Each side wall of a wafer grinder's hood has a polycarbonate window that must sit without rattling and keep dust out. All sizes are centred on the wall's opening, which is 395 x 650 mm with 15 mm corners. Behind it a steel rim, 436 x 691 mm inside with 9 mm corners and 6 mm deep, surrounds a pane of 435 x 690 x 5 mm, and a flat frame screwed on the rim presses the pane toward the wall. The gasket goes between wall and pane and must not show in the opening. The air is at 20 to 25 °C, and two windows a machine make 80 gaskets a year.

The rim leaves 6 − 5 = 1 mm between wall and pane once the frame is screwed down. A soft gasket has to fill that and still push back, so I take foam sheet 1.5 mm thick. It is squeezed by a third, and the rim sets that squeeze, whatever the fitter's hand does on the screws.

It is cut flat from sheet that is adhesive on both faces. The adhesive holds gasket and pane in place while the frame is put on.

Outside it is as large as the pane, 435 x 690 mm with 8 mm corners, so it drops into the rim with 0.5 mm to spare along the sides and 0.3 mm in the corners. Inside it is open to 405 x 660 mm. That makes a band 15 mm wide whose inner edge stays 5 mm behind the edge of the wall, out of sight.

The part in build123d (millimetres):

```python
"""Window gasket."""

from build123d import *

UP = (0, 0, 1)
RIGHT = (1, 0, 0)
CUT = Mode.SUBTRACT
SHEET = 2
WINDOW_W = 395
WINDOW_H = 650
WINDOW_R = 15
PANE_LAP = 20
GASKET_T = 1.5
WINDOW = (WINDOW_W, WINDOW_H)


def facing(point, way, x=None):
    """A place with its z along way; on an upright wall its y points up."""
    return Location(Plane(point, x_dir=x or (RIGHT if way[2] else Vector(UP).cross(Vector(way))), z_dir=way))


def prism(points, way, outline, length, mode=Mode.ADD):
    """An outline, standing on each point and drawn out along way."""
    with BuildPart() as body:
        extrude(outline, amount=length, dir=UP)
    with Locations(*[facing(p, way) for p in points]):
        add(body.part, mode=mode)


def pad(points, way, w, h, length, r=0, mode=Mode.ADD):
    with BuildSketch() as outline:
        RectangleRounded(w, h, r) if r else Rectangle(w, h)
    prism(points, way, outline.sketch, length, mode)


def opening(points, way, w, h, depth=SHEET, r=0):
    pad(points, way, w, h, depth, r, CUT)


def make_gasket(w, h):
    with BuildPart() as gasket:
        pad([(0, 0, 0)], UP, w + 2 * PANE_LAP, h + 2 * PANE_LAP, GASKET_T, 8)
        opening([(0, 0, 0)], UP, w + 10, h + 10, GASKET_T, WINDOW_R + 5)
    return gasket.part


result = make_gasket(*WINDOW)
```
